- Carries the left side of a hood that swings up by 70°; another arm carries the right.
- Datum: hinge axis; x forward, z up, y inward from the arm's inner face.
- The hinge turns the arm by a 5.5 mm square shaft, with 2 N m of friction.
- The hood has M4 threads at y = 17.5, z = −14 and z = −50. Their faces are at x = 277 and look backward.
- A fixed roof covers the hinge. It ends at x = 80, between z = 8 and z = 12, with up to 3 mm of foam on its edge. Shut, the arm leaves under this roof; open, it must not touch it.
- A stop screw, head 8.5 mm, sits at x = −4, z = −32 and must end the swing.
- Yearly: 300.

A straight arm would hit the roof's edge as it rises. The farthest corner of edge and foam is just under 84 mm from the axis, so the arm gets a gooseneck: an arc about the hinge axis, 85 mm inside radius and 14 mm wide, which slides round the edge as the hood opens.

A spoke, pointing 72° down when shut, joins the arc to the hinge's eye. After 70° it lies almost level under the roof. From the arc a bar runs forward and deepens to 55 mm, where it is bent inward as a flange for the hood's two screws.

I cut it from 4 mm S355 by laser, with one bend, and zinc it. The hinge's 2 N m stresses the spoke by 2,000 / (4 × 14² / 6) = 15 MPa. A short tail behind the eye meets the stop screw at 70°. The square hole is 0.1 mm over the shaft.

CAD program (CadQuery, mm):

```python
"""Left hood arm."""

import math
import cadquery as cq

HOOD_BOSS_X, HOOD_BOSS_Y, HOOD_BOSSES_Z = 387, 137, (350, 386)
HINGE_X = 110
HINGE_Z = 400
CHEEK_Y = 152
ARM_Y = CHEEK_Y + 2.5
NECK_R, ARM_W, ARM_T, SPOKE_ANGLE = 85, 14, 4, -72
TAIL_ANGLE, STOP_R = 185, 32
HINGE_SQUARE = 5.5


def polar(r, degrees):
    return r * math.cos(math.radians(degrees)), r * math.sin(math.radians(degrees))


CLEAR = {2: 2.4, 3: 3.4, 4: 4.5, 5: 5.5, 8: 8.5}


def make_nose(front, low, top):
    """The bend at the front of the bar and the flange beyond it, with round corners and the holes for the hood's bosses."""
    t, long = ARM_T, 21
    bend = math.sqrt(0.5)
    nose = (
        cq.Workplane("XY", origin=(0, 0, low))
        .moveTo(front, -t)
        .threePointArc((front + 2 * t * bend, t - 2 * t * bend), (front + 2 * t, t))
        .lineTo(front + 2 * t, t + long)
        .lineTo(front + t, t + long)
        .lineTo(front + t, t)
        .threePointArc((front + t * bend, t - t * bend), (front, 0))
        .close()
        .extrude(top - low)
        .edges("|X and >Y")
        .fillet(2)
    )
    holes = (
        cq.Workplane("YZ", origin=(front, 0, 0))
        .pushPoints([(ARM_Y - HOOD_BOSS_Y, z - HINGE_Z) for z in HOOD_BOSSES_Z])
        .circle(CLEAR[4] / 2)
        .extrude(3 * t)
    )
    return nose.cut(holes)


def make_left_arm():
    """Gooseneck: an eye with its stop tail, a spoke, an arc that clears the top cover, and a bar to the hood's front."""
    t, half, outer = ARM_T, ARM_W / 2, NECK_R + ARM_W
    front, (low, top) = HOOD_BOSS_X - HINGE_X - 2 * t, (HOOD_BOSSES_Z[0] - HINGE_Z - 9, -4)

    # corners where the neck meets the spoke, the top edge and the bar
    spoke_corner = polar(NECK_R, SPOKE_ANGLE + math.degrees(math.asin(half / NECK_R)))
    top_corner = (math.sqrt(NECK_R**2 - top**2), top)
    bar_corner = (math.sqrt(outer**2 - (top - 18) ** 2), top - 18)

    # eye, spoke and neck
    neck = (
        cq.Workplane("XZ")
        .moveTo(*top_corner)
        .threePointArc(polar(NECK_R, SPOKE_ANGLE / 2), spoke_corner)
        .lineTo(*polar(half, SPOKE_ANGLE + 90))
        .threePointArc(polar(half, SPOKE_ANGLE + 180), polar(half, SPOKE_ANGLE + 270))
        .line(*polar(outer - half, SPOKE_ANGLE))
        .tangentArcPoint(polar(outer, SPOKE_ANGLE), relative=False)
        .threePointArc(polar(outer, SPOKE_ANGLE / 2), (math.sqrt(outer**2 - top**2), top))
        .close()
        .extrude(t)
    )
    tail = (
        cq.Workplane("XZ")
        .polyline([
            (0, half),
            polar(STOP_R + 5, TAIL_ANGLE - 14),
            polar(STOP_R + 5, TAIL_ANGLE),
            polar(STOP_R - 4, TAIL_ANGLE),
            polar(STOP_R - 4, SPOKE_ANGLE),
        ])
        .close()
        .extrude(t)
    )
    bar = (
        cq.Workplane("XZ")
        .polyline([
            (NECK_R + 3, top),
            (NECK_R + 3, top - 18),
            (front - 70, top - 18),
            (front - 15, low),
            (front, low),
            (front, top),
        ])
        .close()
        .extrude(t)
    )
    near_spoke, near_top, near_bar = (
        cq.selectors.NearestToPointSelector((x, -t / 2, z)) for x, z in (spoke_corner, top_corner, bar_corner)
    )
    arm = neck.union(tail).union(bar).edges(near_spoke + near_top + near_bar).fillet(4)

    # on the hinge's square
    square = (
        cq.Workplane("XZ")
        .rect(HINGE_SQUARE + 0.1, HINGE_SQUARE + 0.1)
        .extrude(t)
        .edges("|Y")
        .fillet(0.4)
    )
    return arm.cut(square).union(make_nose(front, low, top))


result = make_left_arm()
```
